Some servo users want short-throw linkages in several directions, or a wheel or bracket fixed flat to the output, and this horn serves them. It goes on a shaft with a 23-tooth spline (5.9 mm over the tips, 5.3 mm over the roots, 3.5 mm long) and is held by a 3 mm screw with a head 6.5 mm across and 2.4 mm high; the servo's case lies 3.8 mm below the shaft's end. Attachment points for 1.2 mm wire are wanted at radii from about 7 to 10 mm, any one of which may have to take the whole stall torque of 0.637 N m. One goes into each pack, 100,000 a year.

With pulls from any side, a full disc beats separate arms: it is equally stiff all round and gives a bracket a flat face. It is 27 mm across and 1.8 mm thick. The screw's head sits in a recess 0.7 mm deep and stands 1.7 mm out of that face, so a wheel or bracket needs a 7 mm hole in its middle to lie flat.

Eight holes of 1.45 mm cover the radii: four on the diagonals at 10.5 mm, two at 7.75 and two at 6.6. The innermost is the hard case. Stall there means 0.637 / 0.0066 = 97 N, and a 1.2 mm wire presses on the hole with 97 / (1.2 × 1.8) = 45 MPa, under acetal's yield of 68. About 1.2 mm of flat face remains between that hole and the hub's blend.

The hub is 8.5 mm across, with a splined socket 3.3 mm deep and 0.03 mm tight, so it grips before the screw goes in and stays clear of the case. Acetal forgives repeated fitting. The horn is injection moulded and gated at its rim, and six broad ejectors push it off the core evenly.

CAD program (CadQuery, mm):

```python
"""Disc horn."""

from math import cos, radians, sin
import cadquery as cq

BLEND = 0.3  # rounds the edge of the hub's end and the corner in the screw recess
SPLINE_TEETH = 23
SPLINE_D = 5.9
SPLINE_ROOT_D = 5.3
SPLINE_GRIP = 0.03  # the horns push on tight by this on the diameter
HUB_D, HUB_H, SOCKET_DEPTH = 8.5, 5.4, 3.3
DISC_T = 1.8
HORN_EDGE = 0.2
HUB_BLEND = 0.4
HORN_SCREW_HOLE, HORN_RECESS = 3.2, (6.9, 0.7)
MARK_DEPTH = 0.1
DISC_D, DISC_HOLE_D, DISC_HOLE_R, DISC_MARK_D, DISC_MARK_R = 27.0, 1.45, (10.5, 7.75, 6.6), 2.7, 9.0


def level(z):
    return cq.Workplane("XY", origin=(0, 0, z))


def polar(radius, angle):
    return radius * cos(radians(angle)), radius * sin(radians(angle))


def serration(z, play=0.0):
    step = 360 / SPLINE_TEETH
    tip_r, root_r = (SPLINE_D + play) / 2, (SPLINE_ROOT_D + play) / 2
    corners = ((root_r, -0.4), (tip_r, -0.13), (tip_r, 0.13), (root_r, 0.4))
    points = [polar(r, (k + share) * step) for k in range(SPLINE_TEETH) for r, share in corners]
    return level(z).polyline(points).close()


def horn(plate, thickness, holes, hole_d, marks, mark_d):
    """A horn, hub up: plate, splined hub, linkage holes and ejector marks."""
    hub = level(thickness).circle(HUB_D / 2).extrude(HUB_H - thickness, taper=1)
    hub_foot = cq.selectors.BoxSelector(
        (-HUB_D, -HUB_D, thickness - 0.1), (HUB_D, HUB_D, thickness + 0.1), boundingbox=True
    )
    recess = level(0).circle(HORN_RECESS[0] / 2).extrude(HORN_RECESS[1]).faces(">Z").edges().fillet(BLEND)
    return (
        plate.extrude(thickness)
        .faces(">Z").edges().fillet(HORN_EDGE)
        .union(hub)
        .edges(hub_foot).fillet(HUB_BLEND)
        .faces(">Z").edges().fillet(BLEND)
        .cut(serration(HUB_H - SOCKET_DEPTH, -SPLINE_GRIP).extrude(SOCKET_DEPTH))
        .cut(level(0).circle(HORN_SCREW_HOLE / 2).extrude(HUB_H))
        .cut(recess)
        .cut(level(0).pushPoints(holes).circle(hole_d / 2).extrude(thickness))
        .cut(level(thickness).pushPoints(marks).circle(mark_d / 2).extrude(-MARK_DEPTH))
    )


def both_arms(points):
    return [(side * x, side * y) for x, y in points for side in (-1, 1)]


def make_disc_horn():
    outer, middle, inner = DISC_HOLE_R
    plate = level(0).circle(DISC_D / 2)
    holes = both_arms([polar(outer, 45), polar(outer, 135), (middle, 0), (0, inner)])
    return horn(plate, DISC_T, holes, DISC_HOLE_D, [polar(DISC_MARK_R, 30 + 60 * k) for k in range(6)], DISC_MARK_D)


result = make_disc_horn()
```
